This rod carries the crank's motion out to a walker's leg and holds up the body while that leg stands. Measure from its hinge at the crank.

At the hinge, two conical 90° nibs grip it from the sides; their tips are 1.3 mm across and 1.6 mm apart, and the jaws behind them stand 2.9 mm apart. A groove of 1.95 mm radius in the crank pin takes the rod's end, centred 1.6 mm behind the hinge.

Between 33 and 54 mm out, the rod slides through a slot 3.2 mm wide, between two rounded lips 3.9 mm apart. It is threaded through hinge end first.

At 100 mm a 10.1 mm pin passes through it, in a gap of 2.8 mm between two sleeves. In the worst case 2.1 N acts there square to the rod, in the plane of its tilt, with the lip 55 mm away. It should be light. Yearly need: 120.

Bending at the lip decides this piece: 2.1 N x 55 mm is about 116 N mm. The slot allows a section of 2.6 x 3.5 mm with running play. With its edges bevelled that gives 5.1 mm³, so the stress is 23 MPa. PLA takes about 45 MPa along its layers but less across them. The rod is therefore printed lying on its side, so that it bends within the layers.

It keeps its full depth to 60 mm, past everything the lips touch, and then tapers to 3 mm at the eye, where the moment fades.

The hinge end is no deeper than the rest, since it has to thread through the slot. A 1.6 mm hole with a 90° cone on each side takes the nibs, and the round nose reaches back into the crank's groove.

The eye is 14.5 mm across with a 10.5 mm bore, which leaves a 2 mm wall round the pin. Creep under long standing remains a weakness.

The part in build123d (millimetres):

```python
"""Control rod. The hinge is at the origin, the eye on +x. The hinge end is no deeper than the rest, and threads through the slot."""

from build123d import *

HOLE_D = 10.5
EDGE = 0.4
ROD_PLAY = 0.3
ROD_L, ROD_H, ROD_T = 100, 3.5, 2.6
ROD_EDGE, ROD_FULL, ROD_END_H = 0.25, 60, 3  # beyond the slot it tapers to the eye
ROD_NOSE = 1.6
NIB_D, NIB_GRIP = 1.3, 0.5  # the conical nibs in the jaws: across the tip, and how deep they stand in the rod
EYE_R = 7.25
FLIP = {1: Rot(0, 0, 0), -1: Rot(180, 0, 0)}


def turned(outline):
    """A solid of revolution about z from (radius, height) points."""
    return Solid.revolve(Face(Wire.make_polygon([(r, 0, z) for r, z in outline])), 360, Axis.Z)


def rims(part, *heights):
    """The edges that lie level at these heights."""
    return [e for e in part.edges() if any(all(abs((e @ t).Z - z) < 1e-4 for t in (0, 0.3, 1)) for z in heights)]


def nib(tip_d, foot):
    """A cone of 90 degrees along z, from its tip in the rod's side out to foot."""
    tip = ROD_T / 2 - NIB_GRIP
    return turned([(0, tip), (tip_d / 2, tip), (tip_d / 2 + foot - tip, foot), (0, foot)])


top = [(-ROD_NOSE, ROD_H / 2), (ROD_FULL, ROD_H / 2), (ROD_L, ROD_END_H / 2)]
with BuildPart() as rod:
    with BuildSketch():
        Polygon(*[(x, -y) for x, y in top], *top[::-1], align=None)
        with Locations((-ROD_NOSE, 0)):
            Circle(ROD_H / 2)
        with Locations((ROD_L, 0)):
            Circle(EYE_R)
    extrude(amount=ROD_T / 2, both=True)
    chamfer([e for e in rims(rod.part, ROD_T / 2, -ROD_T / 2) if e.center().X < ROD_L - EYE_R], ROD_EDGE)
    Hole((NIB_D + ROD_PLAY) / 2)
    with Locations(*FLIP.values()):
        add(nib(NIB_D + ROD_PLAY, ROD_T / 2), mode=Mode.SUBTRACT)
    with Locations((ROD_L, 0, ROD_T / 2)):
        CounterSinkHole(HOLE_D / 2, HOLE_D / 2 + EDGE, counter_sink_angle=90)

result = rod.part
```
